The start key of a robot vacuum cleaner sits in the middle of a glossy polycarbonate disc and must look like part of it.

All depths are below the top of the disc's dome, on its axis:

1. The disc is 2 mm thick, domed to a radius of 2,220 mm, with a 35.4 mm opening.
2. Round the opening the disc leaves a ring only 1.3 mm wide before the openings of the neighbouring keys. Those keys start 19.2 mm from the axis.
3. Under the middle stands a rubber stem, 4 mm across, its free end at 3.35 mm. It returns the key and works the switch.
4. A rubber sheet lies at 5.6 mm. It has openings between 8 and 14 mm from the axis, for lamps, and is sound from 15 to 18 mm.
5. Travel 0.7 mm, then a firm stop, also when pressed at the edge.

The key is laid on the rubber before the disc goes on. Yearly need: 300,000.

To match the disc in gloss and shade, the key is moulded in PC too, with its top on the same dome. It is 35 mm across, which leaves a 0.2 mm gap all round, and the visible edge is eased by 0.5 mm.

A flange, 1.2 mm wide and 1.4 mm thick, lies under the disc's ring and keeps the key in. It reaches 18.7 mm from the axis, 0.5 mm short of the next keys. The mould parts at this flange, so the parting line is hidden.

Inside, a post 3 mm across ends 3.5 mm below the top. The rubber stem is 0.15 mm taller than that and holds the flange against the disc without rattle.

A round skirt hangs down to 4.9 mm and meets the sheet after 0.7 mm. It stands 16 to 17 mm from the axis, outside the lamp openings, and supports the key near its rim, so a push at the edge finds a stop too. The roof is 1.8 mm thick.

A solid post would be 3.2 mm thick at its root, 1.8 times the roof, and would leave a sink mark in the middle of the glossy face. So the post has a bore from its end up to the roof, 1.9 mm across at the mouth and 1.8 mm at the roof. Its wall is 0.7 mm at the root, 39% of the roof; under a glossy PC face about 40% is the most. The rubber stem is wider than the post and bears on the ring round the bore.

The model, in CadQuery:

```python
"""Centre key. Its axis is z, counted upward; the top of the dome, from which the brief's depths count down, is at z = 85.5."""

import math
import cadquery as cq

THIN = 1.8
CROWN_Z = 85.5
FACE_R = 147.5
FACE_Z = 80.6
KEY_D = 35
KEY_TRAVEL = 0.7
KEY_BOARD_T = 1
KEYPAD_T = 0.9
KEY_FLANGE_Z = 82
KEY_SEAT_Z = 78

CROWN_R = (FACE_R**2 + (CROWN_Z - FACE_Z) ** 2) / (2 * (CROWN_Z - FACE_Z))


def crown(r, under=0):
    """A point (radius, z) on the dome that faceplate, disc and keys share."""
    return r, CROWN_Z - CROWN_R + math.sqrt(CROWN_R**2 - r**2) - under


KEY_STOP_Z = KEY_SEAT_Z + KEY_BOARD_T + KEYPAD_T + KEY_TRAVEL

r, flange = KEY_D / 2, crown(KEY_D / 2 + 1.2, 2.02)[1]
key = (
    cq.Workplane("XZ")
    .moveTo(0, CROWN_Z)
    .spline([crown((r - 0.5) * k / 3) for k in (1, 2, 3)], includeCurrent=True)
    .lineTo(*crown(r, 0.5))
    .lineTo(r, flange)
    .lineTo(r + 1.2, flange)
    .lineTo(r + 1.2, KEY_FLANGE_Z)
    .lineTo(r - 0.3, KEY_FLANGE_Z)
    .lineTo(r - 0.35, KEY_STOP_Z)
    .lineTo(r - 1.6, KEY_STOP_Z)
    .lineTo(r - 1.7, CROWN_Z - THIN)
    # the post is bored, to leave no sink mark in the face
    .lineTo(1.6, CROWN_Z - THIN)
    .lineTo(1.5, KEY_FLANGE_Z)
    .lineTo(0.95, KEY_FLANGE_Z)
    .lineTo(0.9, CROWN_Z - THIN)
    .lineTo(0, CROWN_Z - THIN)
    .close()
    .revolve(360, (0, 0, 0), (0, 1, 0))
)

result = key
```
